- Carries the motor on the machine, and the shaft's fixed bearing.
- Datum: flange face z = 0, on the shaft axis; the motor lies toward −z.
- Machine: pilot 180 j6, 4 high; four 14.5 mm holes on 215 mm. Hexagon M12 × 35 bolts are entered from behind the flange.
- Housing: joint face at z = −78, bore 156; M8 threads at x, y = ±76.0, behind the flange holes.
- Ball bearing 90 across, z = −17 to −40; its outer ring is clamped from behind by a plate with four M5 screws at radius 53, on the diagonals.
- Shaft seal 62 across, z = −2.5 to −9.5. Coil heads begin at z = −89.
- Lifting eye, 22 wide and 5 thick, under the upper +x screw; it must stay upright.
- Loads: 3,000 N radial and 600 N axial at the bearing; 120 N m; 38 kg motor.
- Hosed down. Room 210 mm square. 1,500 a year.

The bolts set the length. An M12 × 35 with its head needs 42.5 mm and the M8 heads behind it 8.5 mm, so each corner has a 51 mm pocket. The M8 screws go in through the flange holes and clamp the pocket's rear wall to the housing.

A356 is gravity die cast, joint face up. Four slides form the pockets. A sand core forms the hollow, which is 172 mm across behind a 144 mm mouth and could not be drawn otherwise.

The bearing hub is 106 mm across, 8 mm of wall round the 90 mm seat, and eight 6 mm ribs tie it to the outer wall. The bearing stands 0.2 mm proud of the hub, so the plate clamps the ring and not the casting. The seal bore and bearing seat are turned on the same axis.

A grooved spigot enters the housing and holds an O-ring. A milled step beside the upper screw stops the lifting eye from swinging inward; the screw's grip holds it the other way.

The part in build123d (millimetres):

```python
"""Front shield."""

import math
from build123d import *

HALF = 95  # half the square, and the height of the axis
CORNER_CUT = 10
BOLT_CIRCLE = 215  # IEC 60072 flange FF215; the shield screws lie in line with its holes
BOLT_AT = BOLT_CIRCLE / 2 / math.sqrt(2)
DIAGONALS = (45, 135, 225, 315)
CORNERS = [(a * BOLT_AT, b * BOLT_AT) for a, b in ((1, 1), (-1, 1), (-1, -1), (1, -1))]
DRAFT = 1
EDGE_BREAK = 0.4  # on the shields' cut edges that lie open to the hand
CLEARANCE = {3: 3.4, 4: 4.5, 5: 5.5, 8: 9}
TAP_DRILL = {3: 2.5, 4: 3.3, 5: 4.2, 8: 6.8, 12: 10.2}
FRONT_JOINT_X = -78
REGISTER_D = 156  # takes the shields' spigots, and runs on past the coil heads
SPIGOT_D, SPIGOT_L, SPIGOT_BORE = REGISTER_D - 0.1, 8, 144
SPIGOT_GROOVE_D, SPIGOT_GROOVE_W, SPIGOT_GROOVE_AT = 152.8, 2.65, 2.5
FLANGE_T, POCKET_REAR_X, POCKET_EDGE, POCKET_RADIUS = 11, -62, 37, 2
PILOT_D, PILOT_H, PILOT_BORE = 180, 4, 168  # pilot 180 j6 of FF215
SHOULDER_X = 0  # IEC 60072: the shaft's shoulder lies in the flange face
SEAL_BOSS_X = SHOULDER_X - 2  # a hub that is drawn up to the shoulder runs clear of it
BOLT_HOLE, WASHER_SEAT_D, WASHER_SEAT_X = 14.5, 26, -9.7  # holes of IEC 60072, spot faces of DIN 974-1 for M12 washers
SCREW_SEAT_D, SCREW_SEAT_X = 13.75, -63.5
WEB_FRONT_X, WEB_REAR_X, SEAL_BOSS_D = -3, -11, 76
ROOM_D, ROOM_REAR_X = 172, -68
FRONT_HUB_D, HUB_BOSS_D = 106, 14
FRONT_RIBS, RIB_T, FRONT_RIB_X = 8, 6, -34
FRONT_BEARING, FRONT_BEARING_X = (40, 90, 23), -40  # 6308, for 20,000 h at the rated load: bore, outside, width; station of its rear face
FRONT_SEAT_D = FRONT_BEARING[1] + 0.01
FRONT_STOP_X = FRONT_BEARING_X + FRONT_BEARING[2]
BEARING_RELIEF_D, SEAL_STOP_D = 80, 56
SEAL_OD, SEAL_W, SEAL_X = 62, 7, SEAL_BOSS_X - 0.5
RETAINER_GAP = 0.2
RETAINER_SCREW_R, RETAINER_TAPPING = FRONT_HUB_D / 2, (14, 17)
FRONT_HUB_X = FRONT_BEARING_X + RETAINER_GAP
STEP_RADIUS = 8
EYE_W = 22
EYE_T = 5
EYE_STEP = BOLT_AT - EYE_W / 2 - 0.4  # the step that keeps an eye upright
EYE_SEAT_X, EYE_SEAT_DROP = SCREW_SEAT_X - EYE_T, 40  # the front eye's seat
EYE_BOSS_R, EYE_BOSS_X = 79, -52  # thickens the wall behind that seat
ON_BASE = (Align.CENTER, Align.CENTER, Align.MIN)
UNDER = (Align.CENTER, Align.CENTER, Align.MAX)


def polar(radius, angle):
    return radius * math.cos(math.radians(angle)), radius * math.sin(math.radians(angle))


def octagon(half, cut):
    side = half - cut
    return [(half, side), (side, half), (-side, half), (-half, side), (-half, -side), (-side, -half), (side, -half), (half, -side)]


def half_section(points):
    """A closed outline of (diameter, z), ready to be revolved about Z."""
    with BuildSketch(Plane.XZ) as section:
        Polygon(*[(d / 2, z) for d, z in points], align=None)
    return section.sketch


def spigot_profile(joint, way):
    """The outside of a shield's spigot with its O-ring groove, from the joint face to its end."""
    near, far = SPIGOT_GROOVE_AT, SPIGOT_GROOVE_AT + SPIGOT_GROOVE_W
    steps = [(SPIGOT_D, 0), (SPIGOT_D, near), (SPIGOT_GROOVE_D, near), (SPIGOT_GROOVE_D, far), (SPIGOT_D, far),
             (SPIGOT_D, SPIGOT_L - 1), (SPIGOT_D - 2, SPIGOT_L)]
    return [(d, joint + way * z) for d, z in steps]


def drafted(depth):
    return depth * math.tan(math.radians(DRAFT))


def edges_at(part, axis, level):
    return part.edges().filter_by_position(axis, level - 0.01, level + 0.01)


def tapped(d, thread, drilled):
    """Cuts a blind tapped hole down from each current location: the thread at its major diameter, the core hole and the drill's point."""
    core = TAP_DRILL[d]
    Cylinder(d / 2, thread, align=UNDER, mode=Mode.SUBTRACT)
    with Locations((0, 0, -drilled)):
        Cylinder(core / 2, drilled, align=ON_BASE, mode=Mode.SUBTRACT)
        Cone(0, core / 2, core / 2 / math.tan(math.radians(70)), align=UNDER, mode=Mode.SUBTRACT)


POCKET_R = (HALF + POCKET_EDGE) / math.sqrt(2)
CORNER_R = (2 * HALF - CORNER_CUT) / math.sqrt(2)
FRONT_END_X = FRONT_JOINT_X - SPIGOT_L
FRONT_BORES = [(FRONT_SEAT_D + 2, FRONT_HUB_X), (FRONT_SEAT_D, FRONT_HUB_X + 1), (FRONT_SEAT_D, FRONT_STOP_X),
               (BEARING_RELIEF_D, FRONT_STOP_X), (BEARING_RELIEF_D, WEB_REAR_X - 1), (SEAL_STOP_D, WEB_REAR_X - 1),
               (SEAL_STOP_D, SEAL_X - SEAL_W), (SEAL_OD, SEAL_X - SEAL_W), (SEAL_OD, SEAL_BOSS_X - 1), (SEAL_OD + 0.7, SEAL_BOSS_X)]
RETAINER_SCREWS = [polar(RETAINER_SCREW_R, a) for a in DIAGONALS]


def front_shield_room(hub_x=FRONT_HUB_X):
    """The hollow behind the front wall, with the hub, its bosses and its ribs left standing."""
    with BuildPart() as room:
        with BuildSketch(Plane.XZ) as section:
            Polygon((0, hub_x), (FRONT_HUB_D / 2, hub_x), (FRONT_HUB_D / 2 + 1, WEB_REAR_X), (ROOM_D / 2, WEB_REAR_X),
                    (ROOM_D / 2, ROOM_REAR_X + 8), (SPIGOT_BORE / 2, ROOM_REAR_X - 2), (SPIGOT_BORE / 2, FRONT_END_X), (0, FRONT_END_X), align=None)
            fillet(section.vertices().group_by(Axis.Y)[-1], 4)
        revolve(axis=Axis.Z)
        with BuildSketch(Plane.XY.offset(WEB_REAR_X + 1)):
            with PolarLocations((ROOM_D + FRONT_HUB_D) / 4, FRONT_RIBS):
                Rectangle((ROOM_D - FRONT_HUB_D) / 2 + 6, RIB_T)
        extrude(amount=FRONT_RIB_X - WEB_REAR_X - 1, taper=1.5 * DRAFT, mode=Mode.SUBTRACT)
        with Locations((0, 0, hub_x)), Locations(*RETAINER_SCREWS):
            Cone(HUB_BOSS_D / 2, HUB_BOSS_D / 2 + 1, WEB_REAR_X + 1 - hub_x, align=ON_BASE, mode=Mode.SUBTRACT)
        with BuildSketch(Plane.XZ.rotated((0, 0, DIAGONALS[0]))):
            Polygon((EYE_BOSS_R, FRONT_JOINT_X), (HALF, FRONT_JOINT_X), (HALF, EYE_BOSS_X + HALF - EYE_BOSS_R), (EYE_BOSS_R, EYE_BOSS_X), align=None)
        extrude(amount=HALF / 2, both=True, mode=Mode.SUBTRACT)
    return room.part


def front_shield_body():
    """The outside as cast: a square block with a pocket in each corner for the flange bolts."""
    lean = drafted(2 * (CORNER_R - POCKET_R))
    with BuildPart() as body:
        with BuildSketch():
            Polygon(*octagon(HALF, CORNER_CUT), align=None)
        extrude(amount=FRONT_JOINT_X)
        with BuildSketch(*[Plane.XZ.rotated((0, 0, a)) for a in DIAGONALS]) as pocket:
            far = 2 * CORNER_R - POCKET_R
            Polygon((POCKET_R, POCKET_REAR_X), (far, POCKET_REAR_X - lean), (far, lean - FLANGE_T), (POCKET_R, -FLANGE_T), align=None)
            fillet(pocket.vertices().group_by(Axis.X)[0], POCKET_RADIUS)
        extrude(amount=HALF / 2, both=True, mode=Mode.SUBTRACT)
        revolve(half_section([(0, 0), (PILOT_D, 0), (PILOT_D, PILOT_H - 0.8), (PILOT_D - 1.6, PILOT_H), (0, PILOT_H)]), Axis.Z)
        revolve(half_section([(0, PILOT_H), (PILOT_BORE, PILOT_H), (PILOT_BORE - 4, WEB_FRONT_X), (SEAL_BOSS_D + 4, WEB_FRONT_X),
                              (SEAL_BOSS_D, SEAL_BOSS_X), (0, SEAL_BOSS_X)]), Axis.Z, mode=Mode.SUBTRACT)
    return body.part


with BuildPart() as shield:
    add(front_shield_body())
    chamfer([edge for z in (0, FRONT_JOINT_X) for edge in edges_at(shield, Axis.Z, z).filter_by(GeomType.LINE)], EDGE_BREAK)
    revolve(half_section([(0, FRONT_JOINT_X), *spigot_profile(FRONT_JOINT_X, -1), (0, FRONT_END_X)]), Axis.Z)
    add(front_shield_room(), mode=Mode.SUBTRACT)
    revolve(half_section([(0, FRONT_HUB_X), *FRONT_BORES, (0, SEAL_BOSS_X)]), Axis.Z, mode=Mode.SUBTRACT)
    with Locations(*[Plane((x, y, FRONT_HUB_X), z_dir=(0, 0, -1)) for x, y in RETAINER_SCREWS]):
        tapped(5, *RETAINER_TAPPING)
    with Locations(*CORNERS):
        Cylinder(BOLT_HOLE / 2, FLANGE_T + 1, align=UNDER, mode=Mode.SUBTRACT)
        Cone(BOLT_HOLE / 2, BOLT_HOLE / 2 + EDGE_BREAK, EDGE_BREAK, align=UNDER, mode=Mode.SUBTRACT)
        Cylinder(CLEARANCE[8] / 2, -FRONT_JOINT_X, align=UNDER, mode=Mode.SUBTRACT)
        with Locations((0, 0, WASHER_SEAT_X)):
            Cylinder(WASHER_SEAT_D / 2, 3, align=UNDER, mode=Mode.SUBTRACT)
            Cone(BOLT_HOLE / 2 + EDGE_BREAK, BOLT_HOLE / 2, EDGE_BREAK, align=ON_BASE, mode=Mode.SUBTRACT)
        with Locations((0, 0, SCREW_SEAT_X)):
            Cylinder(SCREW_SEAT_D / 2, 3, align=ON_BASE, mode=Mode.SUBTRACT)
    with BuildSketch(Plane.YZ.offset(EYE_STEP)):  # the seat of the front lifting eye
        with Locations((HALF, EYE_SEAT_X + STEP_RADIUS)):
            SlotOverall(2 * EYE_SEAT_DROP, 2 * STEP_RADIUS)
    extrude(amount=HALF - EYE_STEP, mode=Mode.SUBTRACT)

result = shield.part
```
